- Rear half of a pool robot's top, opened by hand to 88° to lift out the debris basket.
- Positions in mm: x across, y rearward from the front axle, z from the floor.
- Hinge: 4 mm pins on the line y 112, z 206, in forks centred at x ±57 with 18.6 between their cheeks.
- The fixed deck ends at y 136, behind that line, bowed 7 rearward over the middle 100. The lid starts there, across a gap of 1.2, and must swing clear of it. A lap of the deck, 1.8 thick, runs on under the lid to y 138.6 with the same bow, 0.25 below the lid's wall, and shuts the seam against the suction. It is cut away 18.6 wide for each hinge arm.
- Shut, it lies on the shell's ledge, z = 186 − 0.148y, back to the tail near y 287.
- A latch bar screws on from behind at x ±40, z 167, against seats at y 282.5; screws 2.9 mm.
- The hull below is under up to 3 kPa suction. The basket pushes up with 5 N.
- Sun, chlorinated water. Yearly need: 50,000.

The hinge line lies 24 mm ahead of the seam and under the deck, so a straight arm would hit the deck's edge. Each arm is a swan neck: it drops 33 mm below the pin, passes under the edge and rises into the lid.

Solid arms 18 mm wide would sink and cool slowly. Each is therefore a web on three ribs, and the ribs run on under the skin to y 205 to spread the load. The pin holes are 4.24 mm, for free turning.

The lid is moulded in ASA for the sun, with a 2.5 mm wall. Suction of 3 kPa over about 0.28 × 0.14 m presses it onto the ledge with some 120 N, far more than the basket's 5 N, so the latch only has to hold it when the pump stands.

Two bosses at the tail take the latch bar. A low crease runs along the middle.

The model, in CadQuery:

```python
"""Lid."""

from math import acos, hypot, radians, sin, tan
import cadquery as cq

SIDES = (1, -1)
WALL = 2.5
HIGH, FAR = 260, 400  # beyond the product, for cutting bodies
DRAFT = tan(radians(0.7))
SMALL_PILOT = 2.3
SMALL_BOSS = 6.4
RING_FOOT = [(0, -64.5, 94), (60, -64.5, 94), (100, -64, 94), (125, -61, 100), (142, -52, 116), (148, -30, 133), (148.5, 15, 138), (148.5, 80, 128),
             (148.5, 140, 119), (148.5, 205, 109), (148, 240, 103), (143, 265, 99), (128, 284, 90), (96, 295, 80), (52, 299, 75), (0, 300, 75)]
RING_STEP = [(0, -60, 142), (60, -60, 142), (95, -59, 143), (117, -55, 145), (134, -45, 150), (143, -24, 156), (144.5, 17, 160), (144.5, 80, 151),
             (144.5, 140, 142), (144.5, 201, 133), (143, 231, 128), (136, 254, 124), (121, 272, 121), (92, 285, 120), (50, 292, 119), (0, 294, 119)]
RING_BROW = [(0, -45, 188), (60, -45, 188), (92, -42, 187), (114, -35, 186), (130, -23, 185), (138, -5, 184), (140, 20, 181), (140, 80, 172),
             (140, 140, 163), (140, 198, 154), (137, 222, 151), (129, 243, 148), (114, 261, 145), (88, 276, 143), (48, 285, 141), (0, 288, 141)]
RING_EDGE = [(0, -33, 215), (60, -32, 214), (90, -28, 211), (110, -21, 208), (125, -10, 205), (133, 6, 201), (135, 26, 198), (135, 80, 191),
             (135, 140, 182), (135, 195, 174), (132, 217, 171), (123, 235, 170), (107, 250, 169), (82, 264, 170), (45, 274, 174), (0, 277, 177)]
FLARE = [1, 1, 1, 0.9, 0.7, 0.3] + [0] * 10  # how hollow the nose is between step and brow
HULL_FLOOR, HULL_ROOF = 60, (233, -0.13)
CROWN_HALF, SHOULDER_RUN = 135, 9
CROWN = [(-50, 214, 16, 3.3, 0, 122), (-15, 216.5, 16, 3.3, 0, 122), (20, 217.5, 17, 3.3, 1, 120), (55, 217.5, 18, 3.4, 5, 117), (90, 216.5, 19, 3.4, 8, 114),
         (125, 214, 21, 3.4, 8.5, 112), (160, 210, 23.5, 3.2, 7, 109), (195, 203, 25, 2.8, 4, 106), (230, 193.5, 26, 2.4, 1, 103), (265, 181.5, 27, 2, 0, 102),
         (300, 167, 28, 2, 0, 102)]


def outline(points, plane="XY", origin=(0, 0, 0)):
    """A closed wire through (x, y) or (x, y, corner radius)."""
    corners = []
    for before, p, after in zip(points[-1:] + points[:-1], points, points[1:] + points[:1]):
        here = cq.Vector(p[:2])
        if len(p) < 3:
            corners.append((here, None, here))
            continue
        a, b = (cq.Vector(before[:2]) - here).normalized(), (cq.Vector(after[:2]) - here).normalized()
        half = acos(a.dot(b)) / 2
        corners.append((here + a * (p[2] / tan(half)), here + (a + b).normalized() * (p[2] * (1 / sin(half) - 1)), here + b * (p[2] / tan(half))))
    last = corners[0][2]
    path = cq.Workplane(plane, origin=origin).moveTo(last.x, last.y)
    for start, middle, end in corners[1:] + corners[:1]:
        if (start - last).Length > 1e-6:
            path = path.lineTo(start.x, start.y)
        if middle is not None:
            path = path.threePointArc((middle.x, middle.y), (end.x, end.y))
        last = end
    return path.close()


def post(at, root, tip, d):
    """A drafted boss along y at (x, z), d across at its tip."""
    height = abs(tip - root)
    way = cq.Vector(0, 1 if tip > root else -1, 0)
    return cq.Solid.makeCone(d / 2 + height * DRAFT, d / 2, height, cq.Vector(at[0], root, at[1]), way)


def cored(at, mouth, floor, d):
    """A drafted hole, d across at its mouth."""
    return post(at, mouth, floor, d - 2 * abs(mouth - floor) * DRAFT)


def rib(x, y0, y1, root, tip, thick=1.4):
    """A drafted rib along y, with its thickness at its tip."""
    grown = 2 * abs(tip - root) * DRAFT
    return (
        cq.Workplane("XY", origin=(x, (y0 + y1) / 2, root))
        .rect(thick + grown, y1 - y0 + grown)
        .workplane(offset=tip - root)
        .rect(thick, y1 - y0)
        .loft(ruled=True)
    )


def across(points, at=(0, 0)):
    """A (y, z) outline drawn across the robot."""
    return outline(points, "YZ", (-FAR, *at)).extrude(2 * FAR)


def hull_ring(half):
    steps = [0, 60, 98, 126, 150, 176, 210, 268, 328, 388, 420, 446, 472, 504, 546, 596]
    right = cq.Edge.makeSpline(list(half), [cq.Vector(1, 0, 0), cq.Vector(-1, 0, 0)], parameters=steps, scale=False)
    return cq.Wire.assembleEdges([right, right.mirror("YZ")])


def hull_ribs(inset):
    """Each station's line from the hull's floor to its roof, set in by a wall."""
    for k, (rings, flare) in enumerate(zip(zip(RING_FOOT, RING_STEP, RING_BROW, RING_EDGE), FLARE)):
        foot, step, brow, edge = map(cq.Vector, rings)
        along = cq.Vector(RING_STEP[k + 1]) - cq.Vector(RING_STEP[k - 1]) if 0 < k < len(FLARE) - 1 else cq.Vector(-1 if k else 1, 0, 0)
        run = brow - step
        knee = step + cq.Vector(run.x, run.y, 0) * (0.5 + 0.2 * flare) + cq.Vector(0, 0, run.z) * (0.5 - 0.36 * flare)
        line = [foot, *(step * (1 - t) ** 2 + knee * (2 * t * (1 - t)) + brow * (t * t) for t in (0, 0.25, 0.5, 0.75, 1)), edge]
        normals = [cq.Vector(along.x, along.y, 0).cross(b - a).normalized() for a, b in zip(line, line[1:])]
        line = [p - (a + b) * (inset / (1 + a.dot(b))) for p, a, b in zip(line, normals[:1] + normals, normals + normals[-1:])]
        fall, rise = line[0] - line[1], line[-1] - line[-2]
        line[0] = line[0] + fall * ((HULL_FLOOR - inset - line[0].z) / fall.z)
        line[-1] = line[-1] + rise * ((HULL_ROOF[0] + HULL_ROOF[1] * line[-1].y - line[-1].z) / (rise.z - HULL_ROOF[1] * rise.y))
        yield line


def hull(inset=0):
    """Nose, flanks and tail: a skirt, a band that is hollow at the nose, and the chamfer."""
    rings = [hull_ring(half) for half in zip(*hull_ribs(inset))]
    bands = [cq.Solid.makeLoft(rings[:2], True), cq.Solid.makeLoft(rings[1:6]), cq.Solid.makeLoft(rings[5:], True)]
    sides = [f for band in bands for f in band.Faces() if f.geomType() != "PLANE"]
    floor, roof = cq.Face.makeFromWires(rings[0]), cq.Face.makeFromWires(rings[-1])
    shell = cq.Shell.makeShell([floor, *sides, roof])
    return cq.Workplane(obj=cq.Solid.makeSolid(shell).fix())


def crown_height(x, row):
    _, top, fall, fullness, step, at = row
    t = min(max((abs(x) - at + SHOULDER_RUN) / (2 * SHOULDER_RUN), 0), 1)
    return top - fall * (abs(x) / CROWN_HALF) ** fullness - step * t * t * (3 - 2 * t)


def crown(x, y):
    before, after = next((a, b) for a, b in zip(CROWN, CROWN[1:]) if b[0] >= y)
    share = (y - before[0]) / (after[0] - before[0])
    return crown_height(x, before) * (1 - share) + crown_height(x, after) * share


def sky(inset=0):
    """All that lies over the domed top with its two shoulders."""
    sections = []
    for k, row in enumerate(CROWN):
        before, after = CROWN[max(k - 1, 0)], CROWN[min(k + 1, len(CROWN) - 1)]
        half = []
        for x in (0, 25, 50, 72, *(row[5] + d for d in (-17, -9, -4.5, 0, 4.5, 9, 17)), 158):
            slope = crown_height(x + 0.5, row) - crown_height(x - 0.5, row)
            along = (crown_height(x, after) - crown_height(x, before)) / (after[0] - before[0])
            shift = inset * hypot(1, slope, along) / (1 + slope ** 2)
            half.append((x + slope * shift, row[0], crown_height(x, row) - shift))
        points = [cq.Vector(-x, y, z) for x, y, z in half[:0:-1]] + [cq.Vector(p) for p in half]
        stations = (0, 25, 50, 72, 94, 102, 106.5, 111, 115.5, 120, 128, 158)
        top = cq.Edge.makeSpline(points, parameters=[-s for s in stations[:0:-1]] + list(stations))
        corners = [points[-1], cq.Vector(points[-1].x, row[0], HIGH), cq.Vector(points[0].x, row[0], HIGH), points[0]]
        sections.append(cq.Wire.assembleEdges([top, *(cq.Edge.makeLine(a, b) for a, b in zip(corners, corners[1:]))]))
    return cq.Workplane(obj=cq.Solid.makeLoft(sections))


def skin(inset=0):
    return hull(inset).cut(sky(inset))


SEAT_Z = 186
SEAT_SLOPE = -0.148
LID_SEAM_Y, LID_BULGE, LID_BULGE_HALF, LID_GAP = 136, 7, 50, 1.2
LID_FOOT = 143.8  # a flat for the gate under the rear edge
HINGE_X = 57
HINGE_Y = 112
HINGE_Z = 206
HINGE_PIN = 4
HINGE_ARM = 18
RIDGE = [(150, -0.3), (172, 1.4), (195, 1.9), (215, 1.6), (236, -0.4)]  # y and height of the crease on the lid
BAR_SCREW_X, BAR_SCREW_Z, BAR_SEAT = 40, 167, 282.5


def seat_z(y):
    return SEAT_Z + SEAT_SLOPE * y


def over_seat():
    return across([(-FAR, seat_z(-FAR)), (FAR, seat_z(FAR)), (FAR, 2 * HIGH), (-FAR, 2 * HIGH)])


def ahead_of_lid(shift):
    y = LID_SEAM_Y + shift
    return (
        cq.Workplane("XY")
        .spline([(-LID_BULGE_HALF, y), (0, y + LID_BULGE), (LID_BULGE_HALF, y)], tangents=[(1, 0), (1, 0)])
        .lineTo(FAR, y)
        .lineTo(FAR, -FAR)
        .lineTo(-FAR, -FAR)
        .lineTo(-FAR, y)
        .close()
        .extrude(2 * HIGH)
    )


ARM = [(-4.2, 4, 3), (-3.6, -33, 5), (15, -33, 22), (32.3, -15, 22), (32.8, 8), (24.7, 8), (24.5, -11, 16), (11, -25.4, 14), (3.5, -25.4, 0.6), (3.2, 4, 3)]
ARM_WEB = [(-9, 8), (-9, -3.8), (0.1, -3.8), (0.6, -28.4, 3), (12.3, -28.4, 17), (27.4, -12.2, 19), (27.8, 8)]
ARM_RIB_PITCH, ARM_TAIL = 6.9, (205, 196)


def at_hinge(points):
    return across(points, (HINGE_Y, HINGE_Z))


def hinge_arm(s):
    return rib(s * HINGE_X, 100, 150, HINGE_Z + 8, HINGE_Z - 34, HINGE_ARM - 1)


def crease(drop=0):
    sections = [outline([(-8, -3.6), (8, -3.6), (0, 0.3, 3)], "XZ", (0, y, crown(0, y) + high - drop)).val() for y, high in RIDGE]
    return cq.Workplane(obj=cq.Solid.makeLoft(sections))


lid = skin().intersect(over_seat()).union(crease())
lid = lid.cut(skin(WALL)).cut(ahead_of_lid(LID_GAP / 2))
lid = lid.cut(cq.Workplane("XY").box(2 * FAR, FAR, LID_FOOT, centered=(True, False, False)))
lid = lid.cut(crease(WALL + 0.8))

over_middle = sky(WALL / 2)  # all above the middle of the top wall
for s in SIDES:  # swan-neck hinge arms: a web on three ribs that run on under the lid
    middle = s * HINGE_X
    arm = at_hinge(ARM).intersect(hinge_arm(s))
    for d in SIDES:
        pocket = rib(middle + d * ARM_RIB_PITCH / 2, 100, 150, HINGE_Z - 35, HINGE_Z + 9, 2.8)
        arm = arm.cut(pocket.cut(at_hinge(ARM_WEB)))
    lid = lid.union(arm.cut(over_middle))
    for k in (-1, 0, 1):
        tail = rib(middle + k * ARM_RIB_PITCH, HINGE_Y + 30, ARM_TAIL[0], 216, ARM_TAIL[1], 1.2)
        lid = lid.union(tail.cut(over_middle))

for s in SIDES:
    lid = lid.union(cq.Workplane(obj=post((s * BAR_SCREW_X, BAR_SCREW_Z), 275.9, BAR_SEAT, SMALL_BOSS)))
lid = lid.cut(cq.Workplane("YZ", origin=(-70, HINGE_Y, HINGE_Z)).circle(HINGE_PIN / 2 + 0.12).extrude(140))
for s in SIDES:
    lid = lid.cut(cq.Workplane(obj=cored((s * BAR_SCREW_X, BAR_SCREW_Z), BAR_SEAT + 0.5, BAR_SEAT - 11, SMALL_PILOT)))

result = lid
```
